A powered reel stores 50 m of flat tether, 66 wide and 32 thick, made of hoses and a cable. This is the drum's core. Lengths are from the left flange's inner face; angles run round the axis in the winding direction.

- Flanges: 530 apart, rims 640 across, welded to the core's ends. The wound tether must stay inside the rims.
- The hoses' least bend radius is 110.
- They start on fittings inside the drum. A ramp 114 wide, centred at 127.5, leads them out from 188 degrees on and is welded to the core at 230 degrees. Spanners must reach the fittings from the side before the ramp.
- Two set screws of the left hub, inside at 20.5, at 135 and 163 degrees, need a hexagon key from outside.
- Tether pull: up to 1.31 kN on the first layer.
- Outdoors, painted.
- 40 a year.

Eight lanes of 66 fit in 530. On a 273 mm core the tether's middle lies at radii from 152 to 280 in five layers: 54 m, and 23 mm below the rims. A 324 mm core would leave room for only four layers, about 45 m. The first layer's 152 is comfortably above the hoses' 110.

The core is S235 sheet, 3 mm thick, laser-cut flat with all its openings, then rolled and seam-welded. Five layers at full pull would press on its surface with 5 × 1,310 / (136.5 × 66) = 0.73 MPa. That gives a hoop stress of 0.73 × 136.5 / 3 = 33 MPa away from the slot; the sheet beside the slot is to be tested.

A slot 115 wide, from 70 to 185, runs from 110 to 230 degrees. Its far edge meets the ramp, which lies under the last 42 degrees. The 78 degrees before the ramp, 186 mm of the slot's 286 mm of arc, let hose ends and spanners in. Two 16 mm holes pass the key to the hub's screws. The tether is wound over slot and holes under pull, and square edges could cut into its hoses: the outer edges are rounded to 1 mm before welding and painting. At 230 degrees the ramp's weld fills the rounding, and is ground flush. The slot's corners have a radius of 0.5 mm, which the gap of 0.5 mm on each side of the ramp allows. The seam lies at 0 degrees, well away from the slot.

CAD program (CadQuery, mm):

```python
"""Reel barrel. The tether leaves by the slot, through which its ends are fitted; two holes pass a key to the left hub. The seam lies toward +x."""

import cadquery as cq

CHAIN_10B = (15.875, 10.16, 9.65, 7, 3, 17)
REEL_X = (604, 1146)
FLANGE_T = 6
BARREL_D, BARREL_T, BARREL_SLOT, SLOT_ANGLES, KEY_HOLE_D = 273, 3, (680, 795), (110, 230), 16
SLOT_CORNER, BARREL_EDGE = 0.5, 1  # radii: the slot's corners clear the ramp, and the openings' outer edges spare the hoses
WHEEL_X = 574
WHEEL_T = 9
REEL_HUB_X = (WHEEL_X + CHAIN_10B[-1] + WHEEL_T / 2, 1120)
HUB_SCREW_Z, HUB_SCREW_ANGLES = 35, (135, 163)
UP = (0, 0, 1)

BARREL_L = REEL_X[1] - REEL_X[0] - 2 * FLANGE_T
BARREL_START = REEL_X[0] + FLANGE_T


def sector(radii, span, angles):
    (r0, r1), (z0, z1), (start, end) = radii, span, angles
    return (
        cq.Workplane("XZ")
        .polyline([(r0, z0), (r1, z0), (r1, z1), (r0, z1)])
        .close()
        .revolve(end - start, (0, 0, 0), (0, 1, 0))
        .rotate((0, 0, 0), UP, start)
    )


barrel = cq.Workplane("XY").circle(BARREL_D / 2).circle(BARREL_D / 2 - BARREL_T).extrude(BARREL_L)
barrel = barrel.cut(sector((BARREL_D / 4, BARREL_D), [z - BARREL_START for z in BARREL_SLOT], SLOT_ANGLES))
barrel = barrel.edges().filter(lambda edge: edge.Length() < 2 * BARREL_T).fillet(SLOT_CORNER)

key_plane = cq.Plane(origin=(0, 0, REEL_HUB_X[0] - BARREL_START + HUB_SCREW_Z), xDir=UP, normal=(1, 0, 0))
key_hole = cq.Workplane(key_plane).circle(KEY_HOLE_D / 2).extrude(BARREL_D)
for angle in HUB_SCREW_ANGLES:
    barrel = barrel.cut(key_hole.rotate((0, 0, 0), UP, angle))

outside = max(barrel.faces().vals(), key=lambda face: face.Area())
openings = [edge for opening in outside.innerWires() for edge in opening.Edges()]
result = barrel.newObject(openings).fillet(BARREL_EDGE)
```
